Inside an orbital laboratory shaker, the drive and electronics stand on one base. x is from the middle, y from the housing's front, z from the base's underside, in mm. We build 1,500 a year.

- Hold three parallel cranks at (0, 168.5) and (±68, 224.5). Each runs in two 22 x 7 bearings with a 16 mm spacer between, topmost face at z 36. A 12 mm washer and screw, 4.1 high, close it from below.
- Clear the front crank's 78 mm pulley, from z 41.5.
- Carry a motor bracket at z 10, by M4 screws at (±43, 93) and (±43, 117).
- Carry a 150 x 58 circuit board, centred at (-14, 288), on M3 spacers at z 26.
- Take M5 foot screws at (±89, 31) and (±89, 285).
- Earth the mains inlet at (82, 264) and the heated platform at (30, 244), each by an M4 screw at z 10.
- Hold two cable clips at z 10, by M4 screws at (±23.5, 224).
- Leave air slots open: x ±51, y 45 to 75.
- Fit within x ±104, y 19 to 316, clear of 16 mm posts at (±108, 309).
- Steady a 1.1 N m rocking couple. The other parts weigh 4.2 kg; the limit is 10 kg.

Weight is useful here, so I choose cast iron. The base comes to about 4.3 kg and the machine to 8.5 kg. On feet 89 mm from the middle it resists 8.5 x 9.81 x 0.089 = 7.4 N m, against a couple of 1.1 N m. The same shape in aluminium would weigh 1.6 kg; it would stand too, but rock more on its feet.

Sand casting gives the 7 mm floor, bearing bosses, ribs and pads in one piece. The circuit board's support is a solid block, which adds weight at the rear.

All three wells are bored in one set-up, so the cranks stand parallel and at the right spacing. Each is 21.99 mm across, a light press for the bearings, and 30 mm deep for the stack. Below it an 18 mm hole leaves a shoulder under the outer ring. It passes the 12 mm washer, and its 6 mm depth hides the screw head.

The bosses are 40 mm across at the top, which leaves room beside each bearing for an M4 screw that keeps it down. The front is cut away over the air slots.

CAD program (FreeCAD, mm):

```python
"""Base."""

import FreeCAD as App
import Part
from FreeCAD import Vector
from math import radians, tan


def corners(x, y):
    return [(-x, -y), (x, -y), (x, y), (-x, y)]


def pair(x, *rest):
    return [(-x, *rest), (x, *rest)]


FEET = pair(89, 31) + pair(89, 285)
PLATFORM_Y, THROW = 191.5, 1
ORBIT_Y = PLATFORM_Y - THROW
CRANKS = [(0, -22), *pair(68, 34)]
WELLS = [(x, ORBIT_Y + y) for x, y in CRANKS]
BEARING_W = 7
KEEPER = 15
BASE_W, BASE_D, BASE_Y, BASE_T, PAD_H, VENT_Y, POST_L = 200, 294, 167, 7, 10, 60, 10
BALLAST_H, RIB_H, RIBS, FIXTURE_D, FIXTURE_HOLES = 26, 17, pair(93, 120), 6.6, pair(58, 186)
HOUSING_D, HOUSING_H, SEAT_BORE, WELL_BORE, SEAT_LEAD, SPACER_L = 40, 36, 21.99, 18, 0.5, 16
STACK_L = 2 * BEARING_W + SPACER_L
MOTOR_Y = 105
BRACKET_OUT = 50
BRACKET_W = 44
BRACKET_SLOTS = corners(43, 12)
POWER_BOARD, POWER_AT, POWER_HOLES = (150, 58), (-14, 288), corners(70, 21) + [(-9, -21), (-24, 21)]
POSTS = [(POWER_AT[0] + x, POWER_AT[1] + y) for x, y in POWER_HOLES]
EARTHS = [(82, 264), (30, 244)]
DEEP_M4 = 12.5
CLIP_X = 14
CLIP_REACH = 9.5
BASE_CLIP_Y = 224
BASE_CLIPS = pair(CLIP_X + CLIP_REACH, BASE_CLIP_Y)


def at(places, shape):
    """A copy of the shape at each (x, y)."""
    return [shape.translated(Vector(x, y, 0)) for x, y in places]


def rounded(w, d, r, z):
    """The outline of a rounded rectangle, w x d, at height z."""
    x, y = w / 2 - r, d / 2 - r
    centres = [(x, y), (-x, y), (-x, -y), (x, -y)]
    arcs = [Part.makeCircle(r, Vector(cx, cy, z), Vector(0, 0, 1), 90 * i, 90 * (i + 1))
            for i, (cx, cy) in enumerate(centres)]
    edges = []
    for arc, following in zip(arcs, arcs[1:] + arcs[:1]):
        edges += [arc, Part.makeLine(arc.Vertexes[-1].Point, following.Vertexes[0].Point)]
    return Part.Wire(edges)


def pad(w, d, r, z0, z1, angle=1):
    """A rounded block, w x d at z0, that narrows toward z1 by the draft angle."""
    inset = abs(z1 - z0) * tan(radians(angle))
    return Part.makeLoft([rounded(w, d, r, z0), rounded(w - 2 * inset, d - 2 * inset, r - inset, z1)], True, True)


def peg(d, z0, z1, angle):
    """A boss, d across at z0, that narrows toward z1 by the draft angle."""
    length = abs(z1 - z0)
    return Part.makeCone(d / 2, d / 2 - length * tan(radians(angle)), length, Vector(0, 0, z0), Vector(0, 0, z1 - z0))


BRACKET_SCREWS = [(x, MOTOR_Y + y) for x, y in BRACKET_SLOTS]
WELL_KEEPERS = [(x, y - KEEPER) for x, y in WELLS]
PAD_THREADS = BRACKET_SCREWS + BASE_CLIPS + EARTHS


def base_casting(stock=0, under=0):
    """The base, with stock on the faces that are machined. The block under the power board
    lifts that clear of drips, and brings the machine's centre of mass between
    the hand grips in the housing's sides, at y 172 to 256."""
    w, d = BASE_W + 40, BASE_D + 40
    plate = Part.makeBox(w, d, BASE_T + under, Vector(-w / 2, BASE_Y - d / 2, -under))
    bosses = at(WELLS, peg(HOUSING_D, HOUSING_H + stock, 0, -2))
    bosses += at(RIBS, pad(5, 156, 2, RIB_H, 0, -2))
    bosses += at([(POWER_AT[0] - 8, POWER_AT[1] + 4)],
                 pad(POWER_BOARD[0] + 18, POWER_BOARD[1] + 4, 6, BALLAST_H + stock, 0, -2))
    for size, places in (((20, BRACKET_W + 2), pair(BRACKET_OUT - 9, MOTOR_Y)), ((60, 13), [(0, BASE_CLIP_Y)]), ((13, 13), EARTHS)):
        bosses += at(places, pad(*size, 3, PAD_H + stock, 0, -2))
    casting = plate.fuse(bosses).removeSplitter()

    # the feet of the bosses on the plate, without the plate's own long edges
    feet = [e for e in casting.Edges if abs(e.CenterOfMass.z - BASE_T) < 1e-3 and e.Length < BASE_W]
    casting = casting.makeFillet(2.5, feet)

    casting = casting.common(pad(BASE_W, BASE_D, 12, -under, 2 * HOUSING_H, 1.5).translated(Vector(0, BASE_Y, 0)))
    for size, y in (((148, 80), VENT_Y - 22), ((44, 48), MOTOR_Y + 7)):  # open over the air inlet and under the motor
        casting = casting.cut(pad(*size, 10, -under, PAD_H, -2).translated(Vector(0, y, 0)))
    return casting


holes = at(WELLS, Part.makeCylinder(SEAT_BORE / 2, STACK_L, Vector(0, 0, HOUSING_H - STACK_L)))
holes += at(WELLS, Part.makeCone(SEAT_BORE / 2, SEAT_BORE / 2 + SEAT_LEAD, SEAT_LEAD, Vector(0, 0, HOUSING_H - SEAT_LEAD)))
holes += at(WELLS, Part.makeCylinder(WELL_BORE / 2, HOUSING_H))
holes += at(WELL_KEEPERS, Part.makeCylinder(2, DEEP_M4, Vector(0, 0, HOUSING_H - DEEP_M4)))
holes += at(POSTS, Part.makeCylinder(1.5, POST_L, Vector(0, 0, BALLAST_H - POST_L)))
holes += at(PAD_THREADS, Part.makeCylinder(2, HOUSING_H))
holes += at(FEET, Part.makeCylinder(2.5, DEEP_M4))
holes += at(FIXTURE_HOLES, Part.makeCylinder(FIXTURE_D / 2, HOUSING_H))

result = base_casting().cut(holes).removeSplitter()
Part.show(result)
```
